This plate fixes a small pneumatic turning unit to a machine deck and lets the unit be set in position. The deck has two M6 holes 52.6 mm apart, in a row 57 mm in front of the turning axis; the plate must shift ±6 mm along that row, and the screw heads are 10 mm across. An adapter sits on it with its flat underside 14.5 mm above the deck, between lips 80 mm apart and 3.8 mm deep, 92 mm over the outside. The adapter must slide ±8 mm toward and away from the row. Its two M5 screws stand 53 mm apart, 31 mm in front of the axis, reach down to 3.7 mm above the deck and pull on DIN 508 nuts for slot 6 (10 × 10 mm foot, 4 mm thick). Loads are 2.7 N m about the axis and 20 N sideways 115 mm up. Indoors; 200 a year.

The plate has to guide one slide, allow another and stay flat, so I mill it from C45 flat bar in two set-ups and nickel plate it. It is 92 × 74 mm. A land 79.8 mm wide fits between the lips with 0.1 mm a side, and the ledges beside it lie at 10.2 mm, 0.5 mm below the lips, so the adapter rests on the land alone.

The front ledge is 10 mm thick and 11.5 mm deep, enough for the M6 heads. Its slots are 6.6 mm wide with 14 mm between end centres, which gives ±7 mm.

The clamp slots are 6.2 mm wide. Below them, pockets 10.5 mm wide and 6 mm deep keep the nuts from turning and leave their feet 2 mm above the deck. The nut's tongue meets the slot's round end after 9.7 mm each way. Above the nut's shoulders 8.5 mm of steel remains.

The part in build123d (millimetres):

```python
"""Base plate."""

from build123d import *

EDGE = 0.4  # chamfer on plates and mouths
PLATE_L = 92
PLATE_CORNER = 1
BASE_FRONT, BASE_REAR, BASE_T = -62.5, 11.5, 10
LEDGE_Z = 10.2
LAND_W, LAND_FRONT, LAND_Z = 79.8, -51, 14.5
FOOT_SLOT_X, FOOT_SLOT_Y, FOOT_SLOT_TRAVEL, FOOT_SLOT_W = 26.3, -57, 14, 6.6  # for the machine's M6 screws
CLAMP_X, CLAMP_Y = 26.5, -31
CLAMP_TRAVEL, CLAMP_SLOT_W = 27, 6.2
NUT_WAY_L, NUT_WAY_W, NUT_WAY_DEPTH, NUT_WAY_R = 38, 10.5, 6, 3.2  # takes DIN 508 nuts for slot 6


def pair(x):
    return [-x, x]


def plate_outline(front, rear):
    with BuildSketch() as outline:
        with Locations((0, (front + rear) / 2)):
            Rectangle(PLATE_L, rear - front)
        chamfer(outline.vertices(), PLATE_CORNER)
    return outline.sketch


with BuildPart() as base:
    extrude(plate_outline(BASE_FRONT, BASE_REAR), LAND_Z)
    with Locations((0, LAND_FRONT, BASE_T)):
        Box(PLATE_L, LAND_FRONT - BASE_FRONT, LAND_Z, align=(Align.CENTER, Align.MAX, Align.MIN), mode=Mode.SUBTRACT)
    with Locations(*[(x, LAND_FRONT, LEDGE_Z) for x in pair((PLATE_L + LAND_W) / 4)]):
        Box((PLATE_L - LAND_W) / 2, BASE_REAR - LAND_FRONT, LAND_Z, align=(Align.CENTER, Align.MIN, Align.MIN), mode=Mode.SUBTRACT)
    chamfer(base.faces().sort_by(Axis.Z)[-1].edges() + base.faces().sort_by(Axis.Z)[0].edges(), EDGE)
    with BuildSketch():
        with Locations(*[(x, FOOT_SLOT_Y) for x in pair(FOOT_SLOT_X)]):
            SlotCenterToCenter(FOOT_SLOT_TRAVEL, FOOT_SLOT_W)
        with Locations(*[(x, CLAMP_Y) for x in pair(CLAMP_X)]):
            SlotCenterToCenter(CLAMP_TRAVEL, CLAMP_SLOT_W, rotation=90)
    extrude(amount=LAND_Z, mode=Mode.SUBTRACT)
    tops = [f for f in base.faces().filter_by(Plane.XY) if f.center().Z > BASE_T / 2]
    chamfer([e for f in tops for w in f.inner_wires() for e in w.edges()], EDGE)
    with BuildSketch():
        with Locations(*[(x, CLAMP_Y) for x in pair(CLAMP_X)]):
            RectangleRounded(NUT_WAY_W, NUT_WAY_L, NUT_WAY_R)
    extrude(amount=NUT_WAY_DEPTH, mode=Mode.SUBTRACT)

result = base.part
```
